Two upright side plates hold the camera at the nose of a small quadcopter. Distances are in mm, forward from the front post's axis and up from the floor plate's top face.

- The floor plate is 3 thick and ends 23.5 forward. Its slot for this piece is 2.1 wide and runs from 5.95 to 15.05 forward.
- The roof plate, 2 thick, lies on posts 28 high. Its slot is 2.1 wide, from 8.45 to 15.05 forward. A screw in the front post pulls it down.
- The post, 6 across, stands directly behind.
- A cross tie with an M3 thread meets it 29 forward and 2 below the floor's top face.
- A 19 mm camera sits between the two plates on the user's inserts, which need an opening in each.
- A hand may push the front edge backward with 50 N.
- The cage must not rattle.
- 600 a year.

The slots ask for a 2 mm sheet, and carbon-epoxy laminate can be routed to the whole profile at once. A tab at the top and one at the bottom locate the plate without brackets.

To stop rattle, the shoulders are 28.1 apart, 0.1 more than the posts' height. The roof's front screws therefore pinch the plate. Reliefs of 1.6 are drilled at the tabs' roots, so that the shoulders seat flat.

The rear edge stands 0.1 off the post. Under a push the tabs meet their slots first; the post backs them up.

The window is 18 high and takes the camera's inserts. The limbs round its front are only about 2 to 4 wide. Taken as a simple truss, the upper one sees about 52 N on 4.3 mm², or 12 MPa. Bending comes on top, so the 50 N push has to be tested.

The lower front corner drops below the floor to meet the cross tie.

The part in CadQuery (millimetres):

```python
"""Camera plate. Lies flat: x runs toward the tail, with the front post's axis at x = -115; y runs up from the floor plate's top face."""

import cadquery as cq

MAIN_T = 3
TOP_T = 2
CHEEK_T = 2
POST_L = 28
M3_CLEAR = 3.2
POSTS = [(14, -115), (15, -69), (14.5, 4.5), (14.5, 37)]
POST_D = 6
BAR_AT = (-144, -2)
TOP_TAB = (-130, -123.5)
LOW_TAB = (-130, -121)
TAB_LEAD_R = 0.5
CAGE_NIP = 0.1  # the shoulders stand so much taller than the posts, so the front screws clamp the cage
CHEEK_FOOT, CHEEK_HEAD = -CAGE_NIP / 2, POST_L + CAGE_NIP / 2
TAB_RELIEF_D = 1.6
CHEEK_BACK = POSTS[0][1] - POST_D / 2 - 0.1
CHEEK_FRONT = [(-139.5, CHEEK_FOOT, 1), (-141.2, -5.8, 3), (-146.6, -5.8, 3), (-152.7, 14.3, 3), (-137, CHEEK_HEAD, 0)]
CHEEK_NOTCH = [(CHEEK_BACK, 24, 1), (-123.3, 19.5, 2), (-123.3, 10, 2), (CHEEK_BACK, 5, 1)]
CHEEK_WINDOW = [(-138.5, 24, 2), (-126.8, 24, 1.5), (-129.7, 6, 2), (-146.5, 6, 2), (-148.7, 12.8, 2)]


def outline(corners):
    """A slab, CHEEK_T thick, through corners (x, y, radius)."""
    slab = cq.Workplane("XY").polyline([c[:2] for c in corners]).close().extrude(CHEEK_T)
    for x, y, radius in corners:
        if radius:
            slab = slab.edges(cq.selectors.NearestToPointSelector((x, y, CHEEK_T / 2))).fillet(radius)
    return slab


TAB_RELIEFS = [(y, CHEEK_HEAD) for y in TOP_TAB] + [(y, CHEEK_FOOT) for y in LOW_TAB]


def cheek_outline():
    tab = lambda ends, root, tip: [(ends[0], root, 0), (ends[0], tip, TAB_LEAD_R), (ends[1], tip, TAB_LEAD_R), (ends[1], root, 0)]
    top = [*tab(TOP_TAB, CHEEK_HEAD, POST_L + TOP_T), (CHEEK_BACK, CHEEK_HEAD, 0)]
    low = [(CHEEK_BACK, CHEEK_FOOT, 0), *tab(LOW_TAB[::-1], CHEEK_FOOT, -MAIN_T)]
    return outline(CHEEK_FRONT + top + CHEEK_NOTCH + low)


plate = (
    cheek_outline()
    .cut(outline(CHEEK_WINDOW))
    .faces(">Z")
    .workplane(origin=(0, 0, 0))
    .pushPoints([BAR_AT])
    .hole(M3_CLEAR)
    .faces(">Z")
    .workplane(origin=(0, 0, 0))
    .pushPoints(TAB_RELIEFS)  # the shoulders seat flat
    .hole(TAB_RELIEF_D)
)

result = plate
```
